Two sweeping brushes on a robot vacuum draw dust in from walls and corners. Design the body that holds one brush's bristles. Heights are in mm from the floor.

- Drive: a hexagon from 9.6 down to 6.6, 5 across flats at the top and tapering by 0.6° a side toward its tip, with a hole for a 2.6 screw from below. Owners change the brush.
- The robot's underside is at 10.
- Two nylon tufts, opposite each other: a bundle 2.6 across with its root fused into a head 4.4 × 2.6 × 1.5. From the head's back 6 mm lie in the body, and 52 are free.
- The tips sweep a circle of about 148 and lie on the floor.
- A snagged tuft pulls with 22 N and must stay in.
- The nylon melts at 220 °C.
- Robots a year: 100,000, so 200,000 pieces.

A bundle pressed into a hole would lose its bristles one by one as the plastic relaxes. I mould the hub round both tufts instead. PP flows at 200 °C, so the nylon stays solid. The two don't bond, and only the shape holds: each head sits behind 4.5 mm of PP. Its shoulders measure (4.4 - 2.6) × 2.6 = 4.7 mm², so 22 N presses with 4.7 MPa. The first shots should still be pull-tested.

Each tuft leaves its arm 22 mm from the axis, at height 6, and droops 6° so that its tips meet the floor. The arms are 7 wide, which leaves 1.3 mm beside the head. They are cored from below to walls of 2 mm. Round the tuft they rise to 9.2, 0.8 under the robot.

The mould parts at the tufts' height, where it can close on the bundles, and the outer walls taper both ways from there. The hexagonal socket has 0.08 mm of play, so the brush drops off once its screw is out.

CAD program (CadQuery, mm):

```python
"""Side brush hub. Moulded round its tufts, whose heads it locks in."""

import math
import cadquery as cq

WALL = 2
DRAFT = 0.6
CLEAR_D = 2.9
BELLY = 10
SIDE_HEX = 5
SIDE_ARMS, SIDE_ARM_R, TUFT_D, TUFT_Z, TUFT_IN, TUFT_OUT = (90, 270), 22, 2.6, 6, 6, 52  # first the angles of the two arms
TUFT_TIP_H = 1.2
TUFT_DROOP = math.degrees(math.asin((TUFT_Z - TUFT_TIP_H / 2) / TUFT_OUT))  # the tips lie on the floor
TUFT_HEAD_W, TUFT_HEAD_T, TUFT_COVER = 4.4, 1.5, TUFT_D / 2  # the head into which the bristles' roots are fused, and the least plastic round it
SIDE_ARM_LOW, SIDE_ARM_TOP, TUFT_SLEEVE_TOP = 3.4, 8.2, 9.2


def block(x0, x1, half, z0, z1, r=0.8, draft=2):
    """A drafted block with corner radius r, which has the given outline at z0."""
    plane = cq.Plane(origin=((x0 + x1) / 2, 0, z0), xDir=(1, 0, 0), normal=(0, 0, z1 - z0))
    outline = cq.Sketch().rect(x1 - x0, 2 * half).vertices().fillet(r)
    return cq.Workplane(plane).placeSketch(outline).extrude(abs(z1 - z0), taper=draft)


def make_bristle_tuft():
    """A hot die fuses the roots of all its bristles into one head."""
    head = cq.Workplane("XY", origin=(0, 0, -TUFT_IN)).slot2D(TUFT_HEAD_W, TUFT_D, 90).extrude(TUFT_HEAD_T)
    neck = cq.Workplane("XY", origin=(0, 0, TUFT_HEAD_T - TUFT_IN)).circle(TUFT_D / 2).extrude(1 + TUFT_IN - TUFT_HEAD_T)
    return head.union(neck)


def side_brush_arm():
    """Each arm is cored from below and ends in a sleeve for its tuft. Drafted both ways from the height at which the tufts leave."""
    half, sleeve = TUFT_HEAD_W / 2 + TUFT_COVER, SIDE_ARM_R - TUFT_IN - TUFT_COVER
    # z of the tuft runs along the bristles
    tuft = (
        make_bristle_tuft()
        .rotate((0, 0, 0), (0, 1, 0), 90 + TUFT_DROOP)
        .translate((SIDE_ARM_R, 0, TUFT_Z))
    )
    return (
        block(8.2, SIDE_ARM_R, half, TUFT_Z, SIDE_ARM_LOW)
        .union(block(8.2, SIDE_ARM_R, half, TUFT_Z, SIDE_ARM_TOP))
        .union(block(sleeve, SIDE_ARM_R, half, TUFT_Z, TUFT_SLEEVE_TOP))
        .cut(block(9.8, sleeve, half - WALL, SIDE_ARM_LOW, SIDE_ARM_TOP - WALL))
        .cut(tuft)
    )


top = BELLY - 0.5
hub = (
    cq.Workplane("XZ")
    .polyline([
        (0, top), (4.6, top), (4.7, 7.8), (8.6, 7.8), (9.4, 7), (9.5, TUFT_Z),
        (9.4, SIDE_ARM_LOW), (7.9, SIDE_ARM_LOW), (7.8, 5.2), (0, 5.2),
    ])
    .close()
    .revolve(360, (0, 0, 0), (0, 1, 0))
)

arm = side_brush_arm()
for angle in SIDE_ARMS:
    hub = hub.union(arm.rotate((0, 0, 0), (0, 0, 1), angle))

hexagon = (
    cq.Workplane(cq.Plane(origin=(0, 0, top), xDir=(1, 0, 0), normal=(0, 0, -1)))
    .polygon(6, (SIDE_HEX + 0.08) / math.cos(math.pi / 6))
    .extrude(2.9, taper=DRAFT)
)
bore = cq.Workplane("XY").circle(CLEAR_D / 2).extrude(top)

result = hub.cut(hexagon).cut(bore)
```
